On a boom's wrist, a small sliding head needs a rail that carries it and limits its travel. Datum is the front face of the post that holds the rail. The post is 8 mm thick and the rail runs rearward from it.

The head hangs on the rail by a lug 7 mm thick, and presses on it sideways with about 20 N. Its rear face may go back to 63.3 mm from the datum and no further. It can hit that stop with 400 N, which also tries to pull the rail out of the post.

The rail's axis is 17 mm above a fixed tube of 12.5 mm radius and 12 mm below a moving rod of 7 mm radius. The whole rail, stops included, must fit between them. It is greased. Ten a year.

Between the tube and the rod there are 9.5 mm, and the rear stop has to fit in there too. A standard M3 washer of 7 mm does, and it stands out far enough around a 5 mm pin to catch the lug.

The pin is a 63.3 mm length of C45 bar, faced, tapped M3 at both ends and ground to 5 mm for the sliding lug and the press fit in the post. With the lug at the rear, 20 N acts 52 mm from the post: 1,040 Nmm / 12.3 mm³ = 85 MPa, which C45 bears easily.

The rear thread holds the stop washer. The front thread holds a second washer against the post, so the 400 N doesn't rely on the press fit. The front hole, drilled 6.75 mm deep, ends inside the 8 mm post, so the pin is solid where it bends most.

The model, in CadQuery:

```python
"""Guide pin. z = 0 is its rear end, and z runs forward; the post's front face, the brief's datum, is at z = 63.3."""

from math import radians, sin
import cadquery as cq

EDGE = 0.4
PITCH = {2.5: 0.45, 3: 0.5, 4: 0.7, 5: 0.8, 6: 1, 8: 1.25, 10: 0.75, 12: 1, 16: 1.5}  # M10, M12 and M16 are fine threads
SIDES = (1, -1)
TILT_POSE = 37
POST_L = 8
GUIDE_PIN_D = 5
HEAD_AT = 535
HEAD_LUG_L = 7
TILT_AT = 574
CRANK = 33
TILT_STOP = 47  # the tilt head meets a stop on the slide at this angle, up and down


def tapped(body, face, size, depth):
    """A blind tapped hole, drilled two and a half pitches deeper than its thread."""
    return (
        body.faces(face)
        .workplane(origin=(0, 0, 0))
        .cboreHole(size - PITCH[size], size, depth, depth + 2.5 * PITCH[size])
    )


CRANK_AT = TILT_AT - CRANK * sin(radians(TILT_POSE))
HEAD_STOPS = [HEAD_AT - CRANK_AT + TILT_AT - side * CRANK * sin(radians(TILT_STOP)) for side in SIDES]  # the head's rear face, with the wrist up and down
POST_AT = HEAD_STOPS[1] + HEAD_LUG_L
GUIDE_PIN_L = POST_AT + POST_L - HEAD_STOPS[0]
d = GUIDE_PIN_D
length = GUIDE_PIN_L
size = 3
depth = 5.5

rod = cq.Workplane("XY").circle(d / 2).extrude(length).edges("%CIRCLE").chamfer(EDGE)
for face in ("<Z", ">Z"):
    rod = tapped(rod, face, size, depth)

result = rod
```
